The link between a robot's shoulder and elbow hangs on the left of both joints. Datum: shoulder axis; y runs left from the robot's middle, z up.
- Shoulder reducer: output face at y 145, Ø240 centring, 33 M12 screws (class 12.9) on Ø215. Its fixed flange, Ø330, and screw heads lie between y 48 and 88.
- Elbow reducer, 1,075 mm above: face at y 125, Ø205, eighteen M12 on Ø175; flange Ø296.
- Balancer eye 229 behind and 24 below the shoulder axis, between y 58.5 and 101.5, on a 35 mm pin. It pulls with up to 23.7 kN.
- A 60 mm cable sleeve runs up inside the arm, and enters and leaves on the left.
- Rubber stops, 34 mm wide, catch the arm's lugs at the ends of the swing: the turret's 216 from the shoulder axis, centred on y 26, and the forearm's 176 from the elbow axis, centred on y 21.
- Two brackets for the gripper's conduit bolt on at the left: one with two M12 at y 228, 87 ahead of the shoulder axis and 235 and 345 above it; one with a single M12 at y 212, 123 ahead and 790 above.
- Peaks: 12 kN m at the shoulder, 9.3 kN m at the elbow, 7 kN m twist along the arm.
- 3,000 a year.

Twist calls for a closed box, and the cables want a hollow one, so I cast the arm in ductile iron round a core. The waist is about 230 mm wide and 145 deep, with walls of about 14 mm.

The sleeve needs openings, and every opening weakens the box. I put three windows, 90 mm wide, in the left wall and keep bridges of 41 and 61 mm between them. That wall is about 23 mm thick, because the bridges carry the twist past the windows. The core hangs in the same windows while the iron is poured.

Each hub is a dished disc over its reducer, with a skirt round the case's flange. Under the shoulder's screw heads the disc is 43 mm thick. At 70 kN a screw, friction holds 33 x 70 x 0.15 x 0.1075 = 37 kN m, three times the peak. The balancer's pin sits in a lug on the rear of the shoulder hub, bored through from y 101.5 to 152.

The part in CadQuery (millimetres):

```python
"""Lower arm."""

import math
import cadquery as cq

STOCK = 4  # machining stock on the castings
DRAFT = 1.5
LEAD_IN = 0.5  # chamfer on seats, spigots and shaft ends
DOWEL_D, DOWEL_L = 6, 16  # one pin clocks each flange
PORT = 8
PITCH = {4: 0.7, 5: 0.8, 6: 1, 8: 1.25, 10: 1.5, 12: 1.75, 14: 2, 16: 2, 20: 2.5}
CLEARANCE = {4: 4.5, 5: 5.5, 6: 6.6, 8: 9, 10: 11, 12: 13.5, 16: 17.5, 20: 24}


def evenly(count, first=0.0):
    return tuple(first + 360 * k / count for k in range(count))


ARM_L = 1075
J2_RV = dict(lip=8, flange_d=330, flange=(69, 97), body_d=282, carrier_d=240, case_screw=12, out_circle=215, out_angles=tuple(35 + 120 * g + 10.3 * k for g in range(3) for k in range(-5, 6)), out_screw=12)
J3_RV = dict(lip=8, flange_d=296, flange=(55, 80), body_d=250, carrier_d=205, case_screw=10, out_circle=175, out_angles=evenly(18), out_screw=12)
J2_RV_Y = 145
J3_RV_Y = 125
STOP_R = 216
ARM_STOP_ANGLE = 52
TRUNNION_Y = 80
CRANK_R, CRANK_ANGLE = 230, 186  # the eye's pin on the lower arm
EYE_W = 43
EYE_BORE = 35
LUG_Y = 152
ARM_PARTING = 150
ARM_SIDE = [(-185, -185, 181), (185, -185, 181), (185, 110, 900), (172, 300, 900), (162, 520, 900), (166, 860, 900), (161, 1237, 158), (-162, 1237, 158), (-162, 1020, 150), (-68, 850, 300), (-64, 470, 900), (-185, 50, 200)]  # at the parting
ARM_FACE = [(-175, -175, 171), (175, -175, 171), (174, 40, 200), (116, 260, 500), (120, 520, 900), (154, 860, 900), (157, 1233, 154), (-158, 1233, 154), (-158, 1022, 146), (-64, 850, 300), (-60, 470, 900), (-176, 48, 190)]  # at its faces
ARM_IN, ARM_OUT, ARM_IN_SLANT, ARM_OUT_SLANT = 55, 229, -1, 1.6
ARM_ROOM = [(60, -156, 166, 70, 212, 10), (200, -124, 162, 73, 209, 50), (350, -84, 152, 76, 201, 52), (500, -56, 147, 78, 192, 44), (650, -50, 147, 81, 188, 30), (800, -54, 147, 84, 186, 14), (900, -78, 147, 86, 187, 4), (1000, -128, 147, 88, 187, 4)]  # z, rear x, front x, inner y, outer y, front bevel
SHOULDER_RECESS = [(0, 181), (86, 181, 5), (94, 192), (127, 192), (146, 240), (0, 240)]
SHOULDER_SKIRT = [(0, 40), (170, 40), (168, 96, 6), (148, 104, 6), (146, 136), (116, 136), (115, 141), (94, 141), (88, 149, 5), (0, 149)]
ELBOW_RECESS = [(0, 158), (66, 158, 5), (74, 169), (102, 169), (128, 176, 6), (136, 208), (0, 208)]
ELBOW_SKIRT = [(0, 60), (149, 60), (148, 86, 3), (131, 92, 5), (130, 116), (98, 116), (97, 121), (74, 121), (68, 133, 5), (0, 133)]
SHOULDER_SEAT_Y, ELBOW_SEAT_Y = 188, 165
CASE_ROOM = 3  # the least that the milled skirts leave round a reducer's flange and screw heads
ELBOW_STOP_R = 176
ELBOW_LUG_ANGLE = 226
ELBOW_LUG = [(50, 43, 8), (51, 64, 52)]  # the elbow's stop lug and its wider root: height, width and y of the end
COVER_X, COVER_Z, COVER_Y, COVER_W, COVER_L, COVER_SLANT = 32, 592, 217, 140, 245, 7
ARM_WINDOWS = [(-200, 190), (-10, 108), (205, 200)]  # middle and length, along the cover; the outer wall is thicker round them, and the two bridges under the cover carry the arm's twist
ARM_BOSSES = {"lower": (228, [(87, 235), (87, 345)]), "upper": (212, [(123, 790)]), "spare": (208, [(126, 903)])}  # y, then x and z
TIE_PLATES = [((-36, 226, 242), 20), ((92, 208, 917), 8), ((4, ELBOW_RECESS[0][1] + 50, 1127), 90)]  # middle and slant of the plates that the harness is tied to
TIE_PITCH = 30
STANDOFF_L = 50
ARM_SPARE = (-67, 226, 189)


def polar(radius, angle):
    return radius * math.cos(math.radians(angle)), radius * math.sin(math.radians(angle))


def plate_plane(middle, slant):
    """The plane of a plate on the arm's outer side, turned about y."""
    x, z = polar(1, slant)
    return cq.Plane(origin=middle, xDir=(-x, 0, z), normal=(0, 1, 0))


def circle_of(centre, diameter, angles):
    x, y, z = centre
    return [(x + u, y, z + v) for u, v in (polar(diameter / 2, a) for a in angles)]


def centred(width, height, radius=0, u=0, v=0):
    return [(u + i * width / 2, v + j * height / 2, radius) for i, j in ((-1, -1), (1, -1), (1, 1), (-1, 1))]


def outline(corners):
    """A closed sketch through (u, v) or (u, v, corner radius)."""
    sketch = cq.Sketch().polygon([c[:2] for c in corners + corners[:1]])
    for u, v, *radius in corners:
        if any(radius):
            sketch = sketch.vertices(cq.NearestToPointSelector((u, v, 0))).fillet(radius[0]).reset()
    return sketch


def inset(corners, by):
    """The corners of an anticlockwise outline, moved inward."""
    moved = []
    for before, (u, v, radius), after in zip(corners[-1:] + corners, corners, corners[1:] + corners):
        here = cq.Vector(u, v, 0)
        a = (here - cq.Vector(before[0], before[1], 0)).normalized()
        b = (cq.Vector(after[0], after[1], 0) - here).normalized()
        shifted = here + cq.Vector(0, 0, 1).cross(a + b) * (by / (1 + a.dot(b)))
        moved.append((shifted.x, shifted.y, radius - math.copysign(by, a.cross(b).z)))
    return moved


def turned(profile, at=(0, 0, 0), way=1):
    """A profile of (radius, height) revolved about an axis along y (way 1) or -y (way -1)."""
    plane = cq.Plane(origin=at, xDir=(1, 0, 0), normal=(0, 0, way))
    return cq.Workplane(plane).placeSketch(outline(profile)).revolve().val()


def block(corners, start, end, edge=0):
    """An outline in (x, z), symmetric about x, drawn along y from start to end, with draft and a rounded far edge."""
    plane = cq.Plane(origin=(0, start, 0), xDir=(1, 0, 0), normal=(0, end - start, 0))
    body = cq.Workplane(plane).placeSketch(outline(corners)).extrude(abs(end - start), taper=DRAFT)
    return body.faces("<Y").edges().fillet(edge) if edge else body


def faced(way, spots, d, inner=0, high=STOCK + 1):
    profile = [(inner / 2, 0), (d / 2, 0), (d / 2, high), (inner / 2, high)]
    return [turned(profile, spot, way) for spot in spots]


def bored(spot, d, depth):
    r = d / 2
    return [turned([(0, -depth), (r, -depth), (r, -LEAD_IN), (r + LEAD_IN, 0), (0, 0)], spot, -1)]


def drill_point(d):
    return d / 2 / math.tan(math.radians(59))


def drilled(spots, d, depth):
    profile = [(0, -depth - drill_point(d)), (d / 2, -depth), (d / 2, 1), (0, 1)]
    return [turned(profile, spot, -1) for spot in spots]


def reamed(*spots):
    return drilled(spots, DOWEL_D, DOWEL_L / 2 + 2)


def tapped(spots, screw, depth):
    r, core, deep = screw / 2, screw - PITCH[screw], depth + 2 * PITCH[screw]
    profile = [(0, -deep - drill_point(core)), (core / 2, -deep), (core / 2, -depth), (r, -depth), (r, 1), (0, 1)]
    return [turned(profile, spot) for spot in spots]


def machine(part, cuts):
    """Takes the features from the part."""
    return cq.Workplane(obj=part.val().cut(*cuts).clean())


COVER_AT = plate_plane((COVER_X, COVER_Y, COVER_Z), COVER_SLANT)
ARM_CLIP_AT = COVER_AT.toWorldCoords((-33, 0, -105))
EARTH_AT = COVER_AT.toWorldCoords((-30, -28, -107))  # on a bare, machined face
J2_ZERO = polar(187, 62)
J3_ZERO = (146, -80)
ARM_PORTS = [(-12, SHOULDER_RECESS[0][1], 72), (0, ELBOW_RECESS[0][1], ARM_L - 50)]
COVER_SCREWS = [COVER_AT.toWorldCoords((i * (COVER_W - 24) / 2, j * (COVER_L - 40) / 2, 0)) for i in (-1, 1) for j in (-1, 1)]
BRACKET_SCREWS = [(x, y, z) for y, spots in ARM_BOSSES.values() for x, z in spots]
CRANK_X, CRANK_Z = polar(CRANK_R, CRANK_ANGLE)
LUG_IN = TRUNNION_Y + EYE_W / 2
TIE_SCREWS = [plate_plane(middle, slant).toWorldCoords((0, v, 0)) for middle, slant in TIE_PLATES for v in (TIE_PITCH / 2, -TIE_PITCH / 2)]
TIE_BOSSES = [*TIE_SCREWS[:4], cq.Vector(*ARM_SPARE)]
STANDOFFS = [spot - cq.Vector(0, STANDOFF_L, 0) for spot in TIE_SCREWS[4:]]


def arm_section(z, rear, front, inner, outer, bevel):
    corners = [(rear + 2, inner, 8), (front - 2, inner, 8), (front, ARM_PARTING), (front - bevel, outer, 8), (rear + 2, outer, 8), (rear, ARM_PARTING)]
    return outline(corners).wires().val().moved(cq.Location((0, 0, z)))


def arm_beam():
    """Lofted across the arm: rounded inner edge, draft to the parting, bevel, rounded outer edge."""
    def rim(corners, y, slant, radius, draft):
        turns = [polar(abs(radius), a) for a in (5, 30, 55, 80)]
        place = cq.Location((0, y, 0), (1, 0, 0), 90 + slant)
        return [outline(inset(corners, abs(radius) - out + draft)).wires().val().moved(place * cq.Location((0, 0, math.copysign(turns[-1][1] - up, radius))))
                for out, up in turns]

    inner, outer = rim(ARM_SIDE, ARM_IN, ARM_IN_SLANT, -6, 2.5), rim(ARM_FACE, ARM_OUT, ARM_OUT_SLANT, 16, 0)
    parting = outline(ARM_SIDE).wires().val().moved(cq.Location((0, ARM_PARTING, 0), (1, 0, 0), 90))
    lofts = [cq.Solid.makeLoft(inner), cq.Solid.makeLoft([inner[0], parting, outer[0]], True), cq.Solid.makeLoft(outer)]
    flanks = [face for solid in lofts for face in solid.Faces() if len(face.Edges()) == 4]
    shell = cq.Shell.makeShell([cq.Face.makeFromWires(inner[-1]), *flanks, cq.Face.makeFromWires(outer[-1])])
    return cq.Workplane(obj=cq.Solid.makeSolid(shell))


def arm_skin():
    arm = arm_beam()
    lug = [(120, -95), (CRANK_R + 44, -34, 36), (CRANK_R + 44, 34, 36), (120, 95)]
    for end in (LUG_IN + 6, LUG_Y + STOCK):  # lug for the balancer's eye
        arm = arm.union(block(lug, ARM_PARTING, end).rotate((0, 0, 0), (0, 1, 0), -CRANK_ANGLE))
    arm = arm.union(turned([(0, LUG_IN - STOCK), (24, LUG_IN - STOCK), (27, LUG_IN + 8), (0, LUG_IN + 8)], (CRANK_X, 0, CRANK_Z)))
    arm = arm.union(block(centred(40, 44, 5, STOP_R + 2), 66, 14, 2).rotate((0, 0, 0), (0, 1, 0), -ARM_STOP_ANGLE))  # stop lug
    for high, wide, end in ELBOW_LUG:
        stop = block(centred(high, wide, 8, ELBOW_STOP_R + 4), ARM_PARTING, end, 2)
        arm = arm.union(stop.rotate((0, 0, 0), (0, 1, 0), -ELBOW_LUG_ANGLE).translate((0, 0, ARM_L)))
    for spot, r in [(p, 11) for p in COVER_SCREWS] + [(p, 17) for p in BRACKET_SCREWS]:
        arm = arm.union(turned([(0, -26), (r + 4, -26), (r, STOCK), (0, STOCK)], spot))
    for spot in TIE_BOSSES:
        arm = arm.union(turned([(0, -14), (11, -14), (8, 0), (0, 0)], spot))
    for profile, z in ((SHOULDER_RECESS, 0), (SHOULDER_SKIRT, 0), (ELBOW_RECESS, ARM_L), (ELBOW_SKIRT, ARM_L)):
        arm = arm.cut(turned(profile, (0, 0, z)))
    return arm


def arm_room():
    room = cq.Workplane(obj=cq.Solid.makeLoft([arm_section(*row) for row in ARM_ROOM]))
    for d, z in ((374, 0), (340, ARM_L)):
        room = room.cut(turned([(0, 0), (d / 2, 0), (d / 2, 300), (0, 300)], (0, 0, z)))
    for at, top in ((ARM_CLIP_AT, 12), (EARTH_AT + cq.Vector(0, 2, 0), 10)):  # bosses for the harness clip and the earth lead
        room = room.cut(turned([(0, -40), (top + 6, -40), (top, 0), (0, 0)], at))
    for middle, length in ARM_WINDOWS:
        window = cq.Workplane(COVER_AT).workplane(offset=-50).placeSketch(outline(centred(90, length, 40, 0, middle)))
        room = room.union(window.extrude(90, taper=DRAFT))
    return room


seats = [
    *faced(1, [EARTH_AT], 24, high=3),
    *faced(-1, [(CRANK_X, LUG_IN, CRANK_Z)], 60),
    *bored((CRANK_X, LUG_IN, CRANK_Z), EYE_BORE, 57),  # balancer pin seat
    *faced(1, [(CRANK_X, LUG_Y, CRANK_Z)], 64),
    *faced(1, COVER_SCREWS, 32),
    *faced(1, BRACKET_SCREWS, 42),
    *reamed(*((x, ARM_IN - z * math.tan(math.radians(ARM_IN_SLANT)), z) for x, z in (J2_ZERO, (J3_ZERO[0], ARM_L + J3_ZERO[1])))),  # mastering holes
]
holes = [
    *tapped(ARM_PORTS, PORT, 35),
    *tapped([ARM_CLIP_AT], 8, 18),
    *tapped(TIE_BOSSES + STANDOFFS, 6, 11),
    *tapped([EARTH_AT], 6, 12),
    *tapped(COVER_SCREWS, 6, 12),
    *tapped(BRACKET_SCREWS, 12, 32),
]

# Pilot recess, screw seat and holes for each reducer's output, and room for its case
for rv, y, z, seat_y, seat_d, cored, room, deep in (
    (J2_RV, J2_RV_Y, 0, SHOULDER_SEAT_Y, 250, 176, CASE_ROOM + 2, 44),
    (J3_RV, J3_RV_Y, ARM_L, ELBOW_SEAT_Y, 200, 136, CASE_ROOM, 18),
):
    lip = rv["lip"] - 2
    case_y = y - (rv["flange"][0] - rv["case_screw"] - CASE_ROOM - 2)
    dowel_angle = (rv["out_angles"][0] + rv["out_angles"][-1]) / 2 + 180  # between the last screw and the first
    seats += [
        *faced(-1, [(0, y - lip, z)], rv["body_d"] + 6, cored),
        *bored((0, y - lip, z), rv["carrier_d"], lip),
        *faced(-1, [(0, case_y, z)], rv["flange_d"] + 2 * room, rv["body_d"] + 14, deep),
        *faced(-1, [(0, y + 10, z)], 30, high=7),  # room for the draw bolts
        *faced(1, [(0, seat_y, z)], seat_d, cored),
        *reamed(*circle_of((0, y, z), rv["out_circle"], [dowel_angle])),
    ]
    holes += drilled(circle_of((0, y, z), rv["out_circle"], rv["out_angles"]), CLEARANCE[rv["out_screw"]], seat_y - y + STOCK + 1)

arm = arm_skin().cut(arm_room())
arm = machine(arm, seats)
arm = machine(arm, holes)

result = arm
```
